This axle carries a toothed-belt idler on the side of an aluminium arm. Take the arm's face as zero.

- Two ball bearings, 20 x 42 x 12 mm, sit side by side from 12 to 36 mm. The belt's middle is at 24 mm.
- The idler turns from 10 mm outward; up to 12 mm it has a bore of 38 mm.
- One M10 screw along the axle threads into the arm. A washer under its head keeps the bearings on, and the inner rings should have a little end play.
- The belt pulls across the axle with up to 2.5 kN, pretension included.

The belt has no other tensioner. Each axle must let the idler's centre move by at least 3 mm along the belt, set with hand tools from the side. Two per machine, 600 a year.

The screw hole lies 2 mm off centre, so turning the axle about its screw shifts the idler by up to 4 mm along the belt. A 4.5 mm hole in the foot's rim takes a bar for turning it, and the screw then locks it.

The foot is 32 mm across and 9 mm thick, 1 mm short of the turning idler. The belt's moment at the face is 2.5 kN x 24 mm = 60 N m. The foot's nearest edge is 14 mm from the screw, so below 4.3 kN of clamping it would tip over. Keeping the whole face closed takes more, most of all when the screw lies toward the belt's pull: 60 N m / (4.46 mm - 2.24 mm) = 27 kN, from the core radius of the foot's face and the screw's distance from its centroid. An M10 screw of class 10.9, tightened to 55 N m, gives about 30 kN. A 25 mm shoulder meets only the bearing's inner ring.

The 20 mm seat ends at 36.2 mm, which gives 0.2 mm of end play. At its root, less the off-centre hole, bending is 30 N m / 630 mm³ = 48 MPa. The screw's 30 kN adds 30 kN / 228 mm² + 30 kN x 2.76 mm / 630 mm³ = 263 MPa of compression beside the hole, so 311 MPa in all. Cold-drawn free-cutting steel yields at about 375 MPa, so it carries that, and it turns quickly. The finish is black.

The part in OpenSCAD (millimetres):

```openscad
// Idler axle. Its hole lies off centre, so that turning it tensions the belt

$fn = 96;

ECCENTRIC = 2;
AXLE_L = 36.2;
eps = 0.01;

// (diameter, z)
AXLE_PROFILE = [
    [0, 0], [32, 0], [32, 9], [25, 9], [25, 12], [20, 12],
    [20, AXLE_L - 0.5], [19, AXLE_L], [0, AXLE_L]
];

// A profile of (diameter, z), revolved about z.
module turned(profile) {
    rotate_extrude()
        polygon([for (p = profile) [p[0] / 2, p[1]]]);
}

difference() {
    turned(AXLE_PROFILE);

    translate([ECCENTRIC, 0, -eps])
        cylinder(d = 10.5, h = AXLE_L + 2 * eps);

    // for the tommy bar that turns it
    translate([-16 - eps, 0, 4.5])
        rotate([0, 90, 0])
            cylinder(d = 4.5, h = 8 + eps);
}
```
